The user opens this lid to lift out the dirt bin of a robot vacuum cleaner. Datum: middle of the hinge axis, z up.

1. Opening: 88.6 wide, from 151.9 ahead of the axis; the surround's top is at z 4.5, to lie flush.
2. Bearings: 4.3 bore, out to x ±47.8.
3. A touch latch 144.6 ahead holds a steel disc, 6 × 1.5, whose lower face is at z 1. It releases after a 2 mm push.
4. Below lies the bin's lid, top at z −2.35. Its handle's knuckles reach z 1.25 within x ±31.2. The bin's lid ends 6.1 ahead of the axis; behind that, its hinge's knuckles reach z −0.9 within x ±34. Its catch reaches z 0.7 at 133 ahead, within x ±8.
5. Behind the axis a fixed panel begins at 5.6, underside at z 1. Under it, slots from x ±34.2 to ±44.3 run back 18.5.
6. It opens 95° and rests there on a wall 3.7 ahead of the axis, which reaches up to z −12. It then bears 5 N at its free edge.
7. 100,000 a year.

The open lid needs a stop, and the only wall within reach is below the hinge. So two tails run on behind the pivots, under the panel, and swing down onto that wall. A push of 5 N at the edge puts about 5 × 152 / 15 = 51 N on them together.

Each tail is four ribs of 1.45 with 1.2 slits, tied at the pivot and along the top. A solid block 9.4 wide would sink and warp. The ribs continue forward under the 2 mm plate as stiffeners, outside the handle's knuckles. They are 4 deep from the hinge to 57.6 ahead of it, and leave 0.8 over the bin's lid. The latch's 2 mm push takes 2 × 57.6 / 144.6 = 0.8 at the front of that stretch, so they may just touch. The bin's catch has 1.8 above it, and the push takes 2 × 133 / 144.6 = 1.84 there, so it may just touch too.

PC-ABS is tough enough for the 4 mm pivots, which are moulded on. A ring under the front edge locates the steel disc. The top carries a shallow U-shaped line and a ring.

The model, in FreeCAD:

```python
"""Lid. The origin is the robot's centre on the floor, and -y is ahead; the brief's datum lies at y 57.6, z 74."""

import math
import FreeCAD as App
import Part
from FreeCAD import Vector

WALL, THIN, DRAFT, PIN_DRAFT = 2.0, 1.6, 0.6, 0.5
BODY_R = 165
Z_LID = 78.5
LID_HALF, LID_Y = 44, (-94, 61)
LID_AXIS, LID_PIVOT_D, LID_OPEN = (57.6, 74), 4, 95
TAIL_X, TAIL_RIB, TAIL_SLIT, TAIL_L, TAIL_HUB_R, Z_TAIL, Z_TAIL_STOP = 34.6, 1.45, 1.2, 17.5, 5.5, 74.7, 62  # the hinge's two ribbed levers
LATCH_Y = -87
Z_STRIKER = 75
Z_TOWER = 66
BIN_Y = (-72.5, 51.5)
Z_BIN = (12, 68)
BIN_PLAY = 0.6
SEAL_GAP = 2.05

Z_BIN_LID = Z_BIN[1] + SEAL_GAP
BIN_TOP = Z_BIN_LID + THIN
WELL_BACK = BIN_Y[1] + BIN_PLAY + 1.8
SIDES = (1, -1)  # the robot's left and right


def rect(x0, x1, y0, y1, z, r=0):
    """A rectangular wire at height z, its corners rounded by r."""
    if not r:
        return Part.makePolygon([Vector(x0, y0, z), Vector(x1, y0, z), Vector(x1, y1, z), Vector(x0, y1, z), Vector(x0, y0, z)])
    corners = ((x1 - r, y0 + r, 270), (x1 - r, y1 - r, 0), (x0 + r, y1 - r, 90), (x0 + r, y0 + r, 180))
    arcs = [Part.makeCircle(r, Vector(cx, cy, z), Vector(0, 0, 1), a, a + 90) for cx, cy, a in corners]
    edges = []
    for arc, following in zip(arcs, arcs[1:] + arcs[:1]):
        edges += [arc, Part.makeLine(arc.valueAt(arc.LastParameter), following.valueAt(following.FirstParameter))]
    return Part.Wire(edges)


def prism(x0, x1, y0, y1, z0, z1, lean=DRAFT, r=0):
    """The rectangle at z0, carried to z1. Its sides lean in on the way by the draft, or out if that is negative."""
    x0, x1 = sorted((x0, x1))
    d = abs(z1 - z0) * math.tan(math.radians(lean))
    start = rect(x0, x1, y0, y1, z0, r)
    end = rect(x0 + d, x1 - d, y0 + d, y1 - d, z1, r - d if r else 0)
    return Part.makeLoft([start, end], True, True)


def ring(r_out, r_in, x, y, z0, z1):
    base = Vector(x, y, z0)
    return Part.makeCylinder(r_out, z1 - z0, base).cut(Part.makeCylinder(r_in, z1 - z0, base))


def tail_outline():
    """A rib that runs along the lid, round its pivot and on under the fixed panel. With the lid open, its end lies on the wall that stops it."""
    y, z = LID_AXIS
    under, ribs = Z_LID - WALL, BIN_TOP + 0.8
    swing = App.Placement(Vector(0, y, z), App.Rotation(Vector(1, 0, 0), LID_OPEN))  # from the open lid to the shut one
    pad_y, pad_top = WELL_BACK - y, Z_TAIL_STOP - z
    turn = 2 * math.atan2(0.1, -(pad_top + 4.5))  # where the heel's side leaves the hub
    heel = [swing.multVec(Vector(0, a, b)) for a, b in (
        (pad_y, -TAIL_L),
        (pad_y, pad_top + 0.5),
        (0.1 - TAIL_HUB_R, pad_top + 4.5),
        (-TAIL_HUB_R * math.cos(turn), -TAIL_HUB_R * math.sin(turn)),
    )]
    hub_start = Vector(0, y - math.sqrt(TAIL_HUB_R**2 - (z - ribs)**2), ribs)
    hub = Part.Arc(hub_start, Vector(0, y, z - TAIL_HUB_R), heel[-1]).toShape()
    lever = Part.makePolygon(heel[::-1] + [
        Vector(0, heel[0].y, Z_TAIL),
        Vector(0, y + 5, Z_TAIL),
        Vector(0, LID_Y[1] - 0.1, under),
        Vector(0, LID_Y[1] - 0.1, under + 0.2),
        Vector(0, -75, under + 0.2),
        Vector(0, -75, under - 0.5),
        Vector(0, 0, ribs),
        hub_start,
    ])
    return Part.Face(Part.Wire([hub] + lever.Edges))


y, z = LID_AXIS
under, pitch = Z_LID - WALL, TAIL_RIB + TAIL_SLIT

lid = prism(-LID_HALF, LID_HALF, *LID_Y, under, Z_LID, DRAFT, 0.8)
lid = lid.makeChamfer(0.5, [e for e in lid.Edges if e.CenterOfMass.z > Z_LID - 0.01])

groove = Part.Face(rect(-40, 40, LID_Y[0] - 10, -70, Z_LID - 0.3, 7)).extrude(Vector(0, 0, 0.3))
groove = groove.cut(Part.Face(rect(-39.3, 39.3, LID_Y[0] - 12, -70.7, Z_LID - 0.3, 6.3)).extrude(Vector(0, 0, 0.3)))
lid = lid.cut(groove)
lid = lid.cut(ring(9.5, 8.8, 0, -6, Z_LID - 0.3, Z_LID))

# four ribs a side, tied at the pivot and along the tail; the striker's seat
for s in SIDES:
    tail = tail_outline().extrude(Vector(s * (LID_HALF + 1), 0, 0))
    tail = tail.common(prism(s * TAIL_X, s * LID_HALF, -BODY_R, BODY_R, under, Z_TOWER))
    for k in range(3):
        x0, x1 = s * (TAIL_X + TAIL_RIB + k * pitch), s * (TAIL_X + (k + 1) * pitch)
        for y0, y1, top in ((LID_Y[0], y - 0.9, under), (y + 0.6, y + 2, under), (y + 1, y + TAIL_L + 1, Z_TAIL - THIN)):
            tail = tail.cut(prism(x0, x1, y0, y1, top, Z_TOWER, -PIN_DRAFT))
    pivot = Part.makeCylinder(LID_PIVOT_D / 2, 4.5, Vector(s * (LID_HALF - 1), y, z), Vector(s, 0, 0))
    lid = lid.fuse(tail.fuse(pivot)).removeSplitter()
lid = lid.fuse(ring(4.3, 3.1, 0, LATCH_Y, Z_STRIKER + 0.3, under))

result = lid.removeSplitter()
Part.show(result)
```
